The fastest shaft in a toy's clockwork carries an eight-toothed pinion, to which the spark wheel and the governor's star wheel are fixed. It turns at up to about 400 rpm with 4 N·mm, on a single drop of oil for life.

From the middle of the frame, the plates lie between 6.0 and 6.5 mm on both sides and have 1.6 mm holes. The pinion's body is fixed to the shaft and fills the space to 5.85 mm each way; it takes the end thrust. In assembly the left plate is lowered over several upright shafts at once. The neighbouring ones end 8.0 and 9.2 mm from the middle, and each should enter its hole alone. 200,000 shafts are needed a year.

Since the pinion takes the thrust, the shaft needs no shoulders: it is a plain 1.5 mm pin, with 0.1 mm of play in the plates. The load hardly matters. With a pitch radius of 2 mm, 4 N·mm puts 2 N on a tooth.

Wear matters more, as bare steel turns in thin sheet with little oil. The pin is therefore cut from C10C wire and case-hardened. A knurl that grips the pinion must stay inside it, so that the pivots are smooth.

The ends are set by assembly. At 8.6 mm from the middle they fall between the neighbours' 8.0 and 9.2 mm, and the plate meets this shaft by itself. Points 0.8 mm long, narrowing by 0.45 mm a side, lead it into the hole even when it leans a little. Both ends are alike, so it can't be put in the wrong way round.

The model, in CadQuery:

```python
"""Pinion shaft. Case-hardened, and knurled only inside the pinion."""

import cadquery as cq

SHAFT_D = 1.5
SPARK_END = 8.6
POINT = (0.45, 0.8)  # a pivot's point: across and along

across, along = POINT

result = (
    cq.Workplane("XZ")
    .polyline([
        (0, -SPARK_END),
        (SHAFT_D / 2 - across, -SPARK_END),
        (SHAFT_D / 2, -SPARK_END + along),
        (SHAFT_D / 2, SPARK_END - along),
        (SHAFT_D / 2 - across, SPARK_END),
        (0, SPARK_END),
    ])
    .close()
    .revolve(360, (0, 0, 0), (0, 1, 0))
)
```
